A robot's mop pad is lifted by a screw motion: its sleeve climbs only if something holds it back while the shaft inside turns. This part rubs on the sleeve and provides that hold.

Heights are above the floor, on the pad's axis.
- Sleeve of glass-filled PBT, 19.7 to 20.0 mm in diameter where it passes. It slides 11.5 mm and spins at up to 180 rpm for the whole mopping time.
- Seat: a bore of 25.8 mm, from 22.6 mm (a felt washer) to 27.3 mm (a shoulder).
- A fixed rib, 1.6 mm wide, reaches down to 25.6 mm, where it begins at a radius of 10.4 mm. It may be used against turning.
- A garter spring with 1.5 mm coils and 3 N of tension is available.
- Lifting needs 7 N mm; aim at five times that, also after wear.
- Damp. 80,000 a year.

A closed ring would lose its grip as it wears. This one is split, so the garter spring keeps closing it. At rest, tension of 3 N presses it on the sleeve with 2π × 3 = 19 N in all. When the sleeve turns, though, the grip depends on where the rib holds the band. In the split it could only push on one end, and this eases the grip, most of all near the rib. At a friction of 0.2 and a radius of 10 mm that would leave 3 × (1 − e^(−2π × 0.2)) × 10 = 21 N mm, three times what the lift needs and not five.

So the rib stands in a notch opposite the split. It still pushes one half of the band, but pulls the other, which tightens on the sleeve. Together they give 3 × (e^(π × 0.2) − e^(−π × 0.2)) × 10 = 40 N mm, whichever way the sleeve turns. The lift's five times are 35 N mm, so the spring may lose an eighth of its tension as the ring wears.

Acetal rubs steadily on PBT, bends without cracking and ignores damp. The band is 1.2 mm thick and moulded to 19.5 to 19.7 mm inside, so the sleeve always spreads it slightly. Its upper inner edge is chamfered.

The split is 2.4 mm wide. The notch is 2 mm wide and 1.9 mm deep, and ends just above the garter spring. The rib stands in it, 1.5 mm deep, and stops the ring from turning with the sleeve. The ring also fits the wrong way round, with the rib in the split, and would then give only the 21 N mm. Whoever fits it must look before the felt goes in: the split has to face the gearbox's motor, as the rib is on the far side. A rib seen through the split proves nothing, because shorter ones end at the shoulder all round, and one of them lies behind the split of a ring that is fitted correctly.

A foot flange, 1 mm thick and 25.2 mm across, carries the garter spring and centres the ring in its bore. At 4.5 mm in height the ring has 0.2 mm of play under the shoulder, so it can open and close freely.

The part in FreeCAD (millimetres):

```python
"""Drag ring. A split band, which a garter spring keeps on the sleeve as it wears: about 40 N mm of drag with a spring of 3 N, for the 7 that the lift needs."""

import math

import FreeCAD as App
import Part
from FreeCAD import Vector

DRAFT = 1.0
SLEEVE_R = 10
DRAG_Z = (22.6, 27.1)
DRAG_T = 1.2
DRAG_SPLIT = 2.4
DRAG_SEAT_D = 25.8
NOTCH_W, NOTCH_Z = 2, 25.2  # for the rib; its floor stays above the garter spring


def turned(*profile):
    """A profile (r, z) revolved about the upright axis."""
    points = [Vector(r, 0, z) for r, z in profile]
    face = Part.Face(Part.makePolygon(points + points[:1]))
    return face.revolve(Vector(0, 0, 0), Vector(0, 0, 1), 360)


def pocket(x0, x1, width, z0, z1):
    """A slot along x, as wide as given at z0 and opening by the draft towards z1."""
    y0 = width / 2
    y1 = y0 + (z1 - z0) * math.tan(math.radians(DRAFT))
    points = [Vector(x0, -y0, z0), Vector(x0, y0, z0), Vector(x0, y1, z1), Vector(x0, -y1, z1)]
    face = Part.Face(Part.makePolygon(points + points[:1]))
    return face.extrude(Vector(x1 - x0, 0, 0))


DRAG_R = SLEEVE_R - 0.25  # as moulded; the sleeve spreads it

foot, top = DRAG_Z
part = turned(
    (DRAG_R + 0.1, foot),
    (DRAG_SEAT_D / 2 - 0.3, foot),
    (DRAG_SEAT_D / 2 - 0.3, foot + 1),
    (DRAG_R + DRAG_T + 0.05, foot + 1),
    (DRAG_R + DRAG_T, top),
    (DRAG_R + 0.4, top),
    (DRAG_R, top - 0.6),
)
part = part.cut(pocket(0, 20, DRAG_SPLIT, foot, top))
part = part.cut(pocket(-20, 0, NOTCH_W, NOTCH_Z, top))  # opposite the split, so that the rib pulls one half of the band and pushes the other

result = part
Part.show(result)
```
